In a robot's elbow drive this shaft takes torque from a 42 mm gear and hands it to a small pinion, 2.14 N m at most. Positions in mm run from the middle of the pinion's teeth. The pinion, 18 mm pitch diameter and 8 mm bore, has teeth from −11 to 11 and a hub to 21, with its set screw at 16. Ball bearings, 8 × 16 × 5, sit at −23 to −18 and 28 to 33, and loose rings fill the gaps between them and the pinion. The gear, also bored 8 mm, has teeth from −41.5 to −33.5 and its set screw at −45.5. Both screws point the same way. The shaft is pushed in from the gear's end, through bearings and pinion already in place, and must stay between −50 and 34. It runs dry and indoors; one is made each year.

Because the shaft is threaded through bearings and pinion from one end, it cannot have shoulders between the bearings. It is one plain diameter, 7.99 mm, that slides through all the 8 mm bores, and the pinion with its rings keeps it in place endwise.

The pinion's teeth push with 2.14 / 0.009 / cos 20° = 253 N. Between bearings 51 mm apart that bends the shaft with 253 × 20.5 × 30.5 / 51 = 3.1 N m. The overhung gear adds up to 1.1 N m, so the stress is 4200 / 50 = 84 MPa, which C45 carries easily.

It is turned from bar to 81.5 mm, from −49 to 32.5, with 0.5 mm chamfers to find the bores. Two flats, 3.3 mm from the axis and in line with each other, are milled under the set screws: −49 to −41 and 11 to 22. They carry the torque, and a burr from a screw cannot catch in a bore when the shaft is drawn out.

The part in FreeCAD (millimetres):

```python
"""Countershaft, along Z from its gear end: z = 0 here is −49 from the middle of the pinion's teeth."""

import FreeCAD as App
import Part
from FreeCAD import Vector

LEAD_IN = 0.5
ROD = 7.99
ROD_FLAT = 3.3
COUNTER_X = (-49, 32.5)


def block(x, y, z):
    return Part.makeBox(x[1] - x[0], y[1] - y[0], z[1] - z[0], Vector(x[0], y[0], z[0]))


def both(half):
    return -half, half


COUNTERSHAFT = COUNTER_X[1] - COUNTER_X[0], ((0, 8), (60, 71))


def flatted_rod(length, flats):
    shaft = Part.makeCylinder(ROD / 2, length)
    shaft = shaft.makeChamfer(LEAD_IN, [e for e in shaft.Edges if isinstance(e.Curve, Part.Circle)])
    for flat in flats:
        shaft = shaft.cut(block((ROD_FLAT, ROD), both(ROD), flat))
    return shaft.removeSplitter()


result = flatted_rod(*COUNTERSHAFT)
Part.show(result)
```
